An operator takes a hand-held control pendant off a machine's carriage, walks about with it and hangs it back, often without looking. Design its holder.

Datum: midway between two M6 threads, 30 mm apart and level, in an upright plate. Spacers hold the holder 6 mm off that plate.

- The plate ends 27 mm below the threads. A window in it begins 35 mm above them and must stay free.
- The pendant is 104 mm wide and 246 mm high and weighs 0.7 kg. On its back are two studs, 5 mm thick with 9 mm heads 4 mm high. When it hangs, they are 60 and 104 mm to the right of the datum and 6 mm below it, and the pendant's top is 42 mm above it.
- There are 6 mm between the pendant's back and the studs' heads.
- The carriage brakes at about 3 m/s² and must not shake the pendant off.
- It must lift off upwards with one hand. 12 a year.

Two open slots let the pendant drop in from above, and its own weight keeps it there. Braking acts level. Sideways it rocks the pendant, whose middle hangs 75 mm below the studs, and one of them starts to lift at 9.81 × 22 / 75 = 2.9 m/s². At 3 m/s² it rises by about 1 mm, which is far from out.

The holder is a flat S235 plate, 153 × 125 mm, laser-cut complete. Its thickness of 5 mm leaves 1 mm of play behind the studs' heads, so the pendant slides in freely without rattling much. The heads then sit in the 6 mm gap behind, with at least 1 mm to spare.

Each slot is 5.4 mm wide and widens to 18 mm at the top, so the studs find their way without aiming. The seat lies about 37 mm below the upper edge. The pendant comes free after rising 32 mm, where the heads can pass forwards through the lead-ins.

The top edge stays 16 mm below the window. The pendant's top is 48 mm above its studs, so at the brief's height it would cover the window's lowest 7 mm: that height and a free window can't both be had. Both slots are therefore 10 mm deeper than the brief's height asks, and the pendant hangs 3 mm clear of the window. Its studs are 16 mm below the datum and its top 32 mm above it, where the brief has 6 and 42 mm. The holder misses these two figures by 10 mm, and the lead engineer is asked to correct them in the brief.

The pendant hangs 82 mm beside the screws' middle, and the holder's own 7 N acts 46 mm beside it: 7 N × (82 + 46) / 30 is about 30 N on each. With its half of the weight, 7 N, the nearer screw takes 37 N, which is negligible.

The part in CadQuery (millimetres):

```python
"""Pendant holder. The brief's datum is at x = -57, z = 700; the back lies on y = 0, and the front looks toward -y."""

import cadquery as cq

CLEAR = {4: 4.5, 5: 5.5, 6: 6.6, 8: 9, 10: 11, 12: 13.5, 16: 17.5, 20: 22.5}


def grid(us, vs):
    return [(u, v) for u in us for v in vs]


def both(value, middle=0):
    return middle - value, middle + value


HOLDER_T = 5
HOLDER_SCREWS = grid((-72, -42), [700])
PENDANT_AT = (25, 609)  # low enough to leave the window above it free
HOLDER_Z = (594, 719)
PENDANT_SCREWS, HOOK_W = grid(both(22), [75]), 5.4  # studs on its back, which drop into two slots of the holder


def around(centres, points):
    return [(x + u, y + v) for x, y in centres for u, v in points]


x, z = PENDANT_AT
bottom, top = HOLDER_Z
part = (
    cq.Workplane("XZ")
    .moveTo((-88 + x + 40) / 2, (bottom + top) / 2)
    .rect(x + 40 + 88, top - bottom)
    .extrude(HOLDER_T)
    .edges("|Y")
    .fillet(6)
)
part = part.cut(cq.Workplane("XZ").pushPoints(HOLDER_SCREWS).circle(CLEAR[6] / 2).extrude(HOLDER_T))

r = HOOK_W / 2
for u, v in around([PENDANT_AT], PENDANT_SCREWS):  # open above, with a lead-in
    hook = (
        cq.Workplane("XZ")
        .moveTo(u - r, v + 0.2)
        .threePointArc((u, v + 0.2 - r), (u + r, v + 0.2))
        .lineTo(u + r, top - 9 + r)
        .lineTo(u + 9, top)
        .lineTo(u - 9, top)
        .lineTo(u - r, top - 9 + r)
        .close()
        .extrude(HOLDER_T)
    )
    part = part.cut(hook)

part = part.cut(cq.Workplane("XZ").pushPoints([(-55, z + 45)]).slot2D(40, 14).extrude(HOLDER_T))

result = part
```
